Design the front door of a router's electrics cabinet. It folds down and keeps wood dust out. Measure forward from the cabinet frame's front face, sideways from the centre, and up from the floor.

The frame is 1400 wide, from 195 to 628 high. A foam gasket, 6 mm thick, is laid on it to suit your door and wants 2 mm of squeeze. The mounting plate inside, 1280 x 340, must come out through the doorway; its lower corners are cut by 130 x 80.

The panel above starts at 626. It stands 60 forward in the middle and slopes back to 26 towards its sides; the door should continue that shape.

Hinge pins lie 15 forward, 204.5 up and 330 out. Their leaves go under the door, their upper faces 213 up, each with two M5 screws 50 apart, 41 forward. Each hinge brakes with 9 N m. Two wire stays meet the door's top 380 out, and an earth lead needs an M5 point. Two quarter-turn locks, grip 45, need 22.5 holes; their tongues reach 38 up and close behind the frame's top rail, which is 1.9 thick and has its lower edge at 583. 300 a year.

The two hinges brake with 18 N m together, and that limits the weight. Folded from 1.21 mm DC01, the door weighs about 6.7 kg. With its centre some 0.22 m above the pins it pulls 14.5 N m when level, which leaves 3.5 for the locks. In 1.9 mm sheet it would pull about 23 N m and drop onto its stays.

Thin sheet needs shape. The door is a pan with a flat middle and two facets that slope back like the panel above, and the two creases stiffen it. A rim runs round all eight edges to one plane, 4 in front of the frame, which squeezes the gasket by 2. Where the rim's pieces meet, folding leaves eight seams, about 0.5 wide and wider at the bends, which would let dust in. So they are caulked from inside with polyurethane sealant over their full length, some 0.33 m in all, after the door is painted. The sealant is wiped flush at the rim's edge, where the gasket bears, and cures before the door is hung. It adds less than 10 g.

It is 1388 wide and 409 high, with a 4 gap under the panel. The lower corners are cut, which the mounting plate's own cut corners allow.

The lock holes sit high on the side facets, 580 out. Seven 6.4 holes in the rim take clinch nuts: four for the hinges, two for the stays and one for earth.

The part in build123d (millimetres):

```python
"""Door. x runs to the rear, with the frame's front face at x = -1476.9; y runs to the left from the centre, z up from the floor."""

import math
from build123d import *

DOOR_SHEET, SHEET, HEAVY_SHEET, SHELL = 1.21, 1.9, 3.04, 4.76
BEND_RADIUS = {DOOR_SHEET: 1.5, SHEET: 2.5, HEAVY_SHEET: 3.5, SHELL: 6}
CLINCH_HOLE = 6.4
SIDES = (1, -1)  # left, right
UP = (0, 0, 1)
DOWN = (0, 0, -1)
LEFT = (0, 1, 0)
REAR = (1, 0, 0)
HANGING = (Align.CENTER, Align.CENTER, Align.MAX)
SKIRT_Y = 700
SKIRT_Z = (195, 628)
CABINET_FRONT = -1475
FRAME_FACE = CABINET_FRONT - SHEET
GASKET_W, GASKET_T, GASKET_SQUEEZE = 12, 6, 2
NOSE_X = -1537
DOOR_CREASE, DOOR_CORNER, DOOR_HALF, DOOR_Z, DOOR_CUT_Z = (420, 512), -1503, SKIRT_Y - GASKET_W / 2, (213, SKIRT_Z[1] - GASKET_W / 2), 317
DOOR_BACK = FRAME_FACE - GASKET_T + GASKET_SQUEEZE
HINGE_Y = 330
HINGE_BARREL = 16
LEAF_T = 3
HINGE_AT = (-1492, DOOR_Z[0] - HINGE_BARREL / 2 - 0.5)
LEAF_TOP, LEAF_L = {1: SKIRT_Z[0] - HINGE_AT[1], -1: DOOR_Z[0] - HINGE_AT[1]}, {1: 48, -1: 38}  # under the cabinet, under the door
STAY_Y = 380
LOCK_Y, LOCK_Z, LOCK_HOLE = 580, 562, 22.5


def spot(point, way, x_dir=None):
    """A place whose z points along way: for a screw, the seat of its head."""
    return Plane(point, x_dir=x_dir, z_dir=way).location


def holes(spots, d, depth):
    """Holes that run from each spot into the work."""
    with Locations(*spots):
        Cylinder(d / 2, depth, align=HANGING, mode=Mode.SUBTRACT)


def fold(faces, thickness, inward):
    """Folded sheet from the corners of its outer faces. Each face is bent from the first earlier one that it meets;
    faces that meet elsewhere stand back to an open seam. inward: where the metal of the first face lies."""
    radius = BEND_RADIUS[thickness]
    rings = [[Vector(p) for p in face] for face in faces]
    sides = lambda ring: list(zip(ring, ring[1:] + ring[:1]))
    normal = lambda ring: sum((a.cross(b) for a, b in sides(ring)), Vector()).normalized()

    def shared(one, other):
        for i, (a, b) in enumerate(sides(one)):
            way = (b - a).normalized()
            for j, (c, d) in enumerate(sides(other)):
                low, high = sorted((p - a).dot(way) for p in (c, d))
                if max((p - a).cross(way).length for p in (c, d)) < 0.01 and min(high, (b - a).length) - max(low, 0) > 1:
                    return i, j, way, (d - c).dot(way) > 0

    if normal(rings[0]).dot(Vector(inward)) > 0:
        rings[0].reverse()
    set_back, bends = [[0] * len(ring) for ring in rings], []
    for k, ring in enumerate(rings):
        for count, m in enumerate(m for m in range(k) if shared(rings[m], ring)):
            if count == 0 and shared(rings[m], ring)[3]:
                ring.reverse()
            i, j, way, _ = shared(rings[m], ring)
            angle = normal(rings[m]).get_angle(normal(ring))
            convex = normal(rings[m]).cross(normal(ring)).dot(way) > 0
            half = math.tan(math.radians(angle / 2))
            set_back[m][i] = set_back[k][j] = thickness * half + 0.3 if count else (radius + thickness * convex) * half
            if count == 0:
                bends.append((m, i, k, j, way, angle, convex))
    flats = []
    for ring, back in zip(rings, set_back):
        ins = [normal(ring).cross((b - a).normalized()) for a, b in sides(ring)]
        cosines = [ins[i - 1].dot(ins[i]) for i in range(len(ring))]
        flats.append([p + (ins[i - 1] * (back[i - 1] - c * back[i]) + ins[i] * (back[i] - c * back[i - 1])) / (1 - c * c) for i, (p, c) in enumerate(zip(ring, cosines))])
    solids = [Solid.extrude(Face(Wire.make_polygon(flat)), normal(ring) * -thickness) for flat, ring in zip(flats, rings)]
    for m, i, k, j, way, angle, convex in bends:
        (a, b), (c, d), into = sides(flats[m])[i], sides(flats[k])[j], normal(rings[m]) * -1
        start, end = a + way * max(0, (d - a).dot(way)), a + way * min((b - a).length, (c - a).dot(way))
        section = Face(Wire.make_polygon([start, end, end + into * thickness, start + into * thickness]))
        axis = Axis(start + into * (radius + thickness), way) if convex else Axis(start - into * radius, way * -1)
        solids.append(Solid.revolve(section, angle, axis))
    add(solids)


def door_point(y, z):
    """The point of the door's slanted outer facet at y and z."""
    crease = DOOR_CREASE[1] + (DOOR_CREASE[0] - DOOR_CREASE[1]) * (z - DOOR_Z[0]) / (DOOR_Z[1] - DOOR_Z[0])
    return Vector(NOSE_X + (DOOR_CORNER - NOSE_X) * (abs(y) - crease) / (SKIRT_Y - DOOR_CREASE[0]), y, z)


def door_lock(side):
    at = door_point(side * LOCK_Y, LOCK_Z)
    rise = door_point(side * LOCK_Y, LOCK_Z + 1) - at
    return spot(at, rise.cross(door_point(side * LOCK_Y + 1, LOCK_Z) - at), rise)


HINGES = [Pos(HINGE_AT[0], k * HINGE_Y, HINGE_AT[1]) for k in SIDES]
LEAF_SCREWS = {k: [spot((k * (LEAF_L[k] - 12), y, LEAF_TOP[k] - LEAF_T), DOWN) for y in (-25, 25)] for k in SIDES}
DOOR_EARTH = spot((NOSE_X + 25, 200, DOOR_Z[0] + DOOR_SHEET), UP, LEFT)
DOOR_STAYS = [spot((NOSE_X + 20, s * STAY_Y, DOOR_Z[1] - DOOR_SHEET), DOWN, (0, -s, 0)) for s in SIDES]

low, high = DOOR_Z
creases = [[Vector(NOSE_X, s * DOOR_CREASE[1], low), Vector(NOSE_X, s * DOOR_CREASE[0], high)] for s in SIDES]
edges = [[door_point(s * DOOR_HALF, z) for z in (high, DOOR_CUT_Z)] for s in SIDES]
left, right = ([crease[1], *edge, crease[0]] for crease, edge in zip(creases, edges))
rim = left + right[::-1]
with BuildPart() as door:  # the seams between the rim's pieces are caulked from inside after painting
    fold([creases[0] + creases[1][::-1], *[crease + edge for crease, edge in zip(creases, edges)],
          *[[a, b, (DOOR_BACK, b.Y, b.Z), (DOOR_BACK, a.Y, a.Z)] for a, b in zip(rim, rim[1:] + rim[:1])]], DOOR_SHEET, REAR)
    holes([door_lock(s) * Pos(0, 0, 1) for s in SIDES], LOCK_HOLE, 5)
    holes([hinge * at for hinge in HINGES for at in LEAF_SCREWS[-1]], CLINCH_HOLE, 6)
    holes([DOOR_EARTH, *DOOR_STAYS], CLINCH_HOLE, DOOR_SHEET)

result = door.part
```
